Design the jaw of which four pull a tool's stud into a milling spindle with 3 kN each at up to 12,000 rpm. Heights are from the flat load shoulder of the holder it rocks on, tool clamped: a 14 mm neck rises 10.5 mm to a collar; a 19 mm bead goes down 3 mm to a 60 degree cone and 14 mm nose; lugs 2.3 mm wide stand between the jaws 12.3 to 14.5 mm below; the stud's 15 mm head turns into a 45 degree flank at 27.85 mm below, then a 10 mm neck; the spindle's bore is 27 H7 to 0.5 mm below, 29 H7 to 43 mm below, then a 40 mm chamber. A garter spring of 2.5 mm coil presses the jaw inward 4 mm above the shoulder, so that it frees the head when the holder drops 7 mm; yearly need, 8,000.

Four jaws must share 12 kN evenly, so they are made as one sleeve of 42CrMo4: turned, slit crosswise down to two thin rings, hardened to about 52 HRC, ground, and parted last by grinding the rings out.

- **Hook:** flat below, overlapping the shoulder by 1.45 mm. Its bore leans 6.5 degrees and stops the free swing on the neck. A heel catches under the bead.
- **Lip:** 45 degrees, closing to 11.4 mm. Released, it opens to 15.6 mm, enough for the 15 mm head.
- **Outside:** a 26.96 mm rim and a 28.96 mm foot run in the two bores and take the flank's outward thrust of 2.8 kN. A 45 degree ramp leads the foot in. The back tapers to 23 mm so that it can swing 4.7 degrees inside the 29 mm bore.
- **Groove:** 21.6 mm at its floor, so the coil stays inside 27 mm.
- **Slits:** 2.5 mm, which leaves each lug 0.1 mm a side.

The model, in FreeCAD:

```python
"""Petal. One quarter of a sleeve that is slit crosswise.

It is built closed. The origin is on the axis, in the collar's underside, 10.5 mm above the load shoulder; Z points up.
"""

import math
import FreeCAD as App
import Part
from FreeCAD import Vector

STUD_HEAD_D = 15
STUD_HEAD_L = 7  # from the stud's end to its gripping datum
STUD_FLANK = 45
STROKE = 7
EJECT = 0.65
GUIDE_BORE_D = 27  # ends 11 below the clamped collar, so that collar and rims run in it over the whole stroke
CLAMP_BORE_D = 29  # the shut feet run in it
RUN_PLAY = 0.04  # on the diameter, between ground faces
LEAD_IN = 0.5
LEAD_ANGLE = 30
EDGE = 0.2
ROOT_R = 0.5
NECK_D = 14
BEAD_D = 19
BEAD_Z = -10.5  # the load shoulder
BEAD_L = 3
BEAD_CONE = 60  # its underside, from the axis
NOSE_Z = -25
PETAL_COUNT = 4
SLIT = 2.5
SWING = 6.5  # free; in the spindle the tapered back meets the bore at 4.7
HEAD_Z = -2.2
PETAL_L = 52
RIM_D = GUIDE_BORE_D - RUN_PLAY  # ground; it takes the stud's outward thrust off the hook
RIM_R = 0.4
GROOVE_D = 21.6
GROOVE_R = 1.3
GROOVE_Z = -7.8  # its flat lower wall
GROOVE_FLANK = 50
BACK_D = 26.5
CREASE_Z = -26
WAIST_D = 23
BLEND_R = 1
RAMP = 45
FOOT_D = CLAMP_BORE_D - RUN_PLAY
FOOT_L = 3.2
FOOT_LEAD = 0.7
HOOK_PLAY = 0.1  # on the diameter, at the neck
HEEL_PLAY = 0.35  # along the axis, under the bead
HEEL_D = 15
HEEL_Z = -16.5
RELIEF_D = 18
POCKET_D = 16  # round the stud's head
LIP_D = 11.4  # round the stud's 10 mm neck; 15.6 when released in the spindle
LIP_L = 2
SKIRT_D = 16
MOUTH = 1.5  # clears the stud's flange


def tan(degrees):
    return math.tan(math.radians(degrees))


FOOT_Z = HEAD_Z - PETAL_L
HOOK_D = NECK_D + HOOK_PLAY
SEAT_D = BEAD_D + RUN_PLAY
DATUM_Z = NOSE_Z - (STROKE - EJECT) - STUD_HEAD_L  # where the clamped stud's flank begins
LIP_Z = DATUM_Z - (STUD_HEAD_D - LIP_D) / 2 * tan(STUD_FLANK)
ROCK_Z = BEAD_Z - LEAD_IN


def petal_back():
    """The outside from the head to the foot."""
    rim, groove, back, waist, foot = (d / 2 for d in (RIM_D, GROOVE_D, BACK_D, WAIST_D, FOOT_D))
    flank_z = GROOVE_Z + GROOVE_R * (1 + tan(GROOVE_FLANK / 2))
    land_z = FOOT_Z + FOOT_L
    return {
        "head face": (rim - EDGE, HEAD_Z),
        "rim": (rim, HEAD_Z - EDGE),
        "rim end": (rim, flank_z + (rim - groove) / tan(GROOVE_FLANK), RIM_R),
        # the flank and the lower wall, produced to their meeting point; one arc makes the whole root
        "groove": (groove - (flank_z - GROOVE_Z) * tan(GROOVE_FLANK), GROOVE_Z, GROOVE_R),
        "back": (back, GROOVE_Z),
        "crease": (back, CREASE_Z),
        "waist": (waist, land_z + (foot - waist) / tan(RAMP), BLEND_R),
        "land": (foot, land_z),
        "land end": (foot, FOOT_Z + FOOT_LEAD),
        "foot face": (foot - FOOT_LEAD, FOOT_Z),
    }


def petal_bore():
    """The inside from the head to the foot. The hook's bore leans by the swing, so that it lies on the neck when open."""
    hook, seat, heel, relief, pocket, lip, skirt = (d / 2 for d in (HOOK_D, SEAT_D, HEEL_D, RELIEF_D, POCKET_D, LIP_D, SKIRT_D))
    seat_z = BEAD_Z - BEAD_L - HEEL_PLAY
    return {
        "stop": (hook + (HEAD_Z - ROCK_Z) * tan(SWING), HEAD_Z),
        "stop end": (hook + 2 * LEAD_IN * tan(SWING), BEAD_Z + LEAD_IN),
        "hook": (hook + LEAD_IN, BEAD_Z),
        "seat": (seat, BEAD_Z, ROOT_R),
        "seat end": (seat, seat_z, ROOT_R),
        "heel": (heel, seat_z - (seat - heel) / tan(BEAD_CONE)),
        "heel end": (heel, HEEL_Z),
        "relief": (relief, HEEL_Z - (relief - heel), BLEND_R),
        "relief end": (relief, CREASE_Z),
        "pocket": (pocket, LIP_Z + (pocket - lip) * tan(STUD_FLANK), ROOT_R),
        "lip": (lip, LIP_Z),
        "lip end": (lip, LIP_Z - LIP_L),
        "skirt": (skirt, LIP_Z - LIP_L - (skirt - lip) / tan(LEAD_ANGLE), BLEND_R),
        "skirt end": (skirt, FOOT_Z + MOUTH),
        "mouth": (skirt + MOUTH, FOOT_Z),
    }


def half_section(corners):
    points = [Vector(corner[0], 0, corner[1]) for corner in corners]
    edges = []
    here = points[-1]  # the last corner is sharp
    for i, (r, z, *rounding) in enumerate(corners):
        point = points[i]
        if not rounding:
            edges.append(Part.makeLine(here, point))
            here = point
            continue
        radius = rounding[0]
        back = (points[i - 1] - point).normalize()
        ahead = (points[(i + 1) % len(points)] - point).normalize()
        half_angle = back.getAngle(ahead) / 2
        setback = radius / math.tan(half_angle)
        start = point + back * setback
        middle = point + (back + ahead).normalize() * (radius / math.sin(half_angle) - radius)
        end = point + ahead * setback
        edges.append(Part.makeLine(here, start))
        edges.append(Part.Arc(start, middle, end).toShape())
        here = end
    return Part.Face(Part.Wire(edges))


section = half_section([*petal_bore().values(), *reversed(list(petal_back().values()))])
quarter = section.revolve(Vector(0, 0, 0), Vector(0, 0, 1), 360 / PETAL_COUNT)
between_slits = Part.makeBox(FOOT_D, FOOT_D, PETAL_L + 2, Vector(SLIT / 2, SLIT / 2, FOOT_Z - 1))
petal = quarter.common(between_slits)

result = petal
Part.show(result)
```
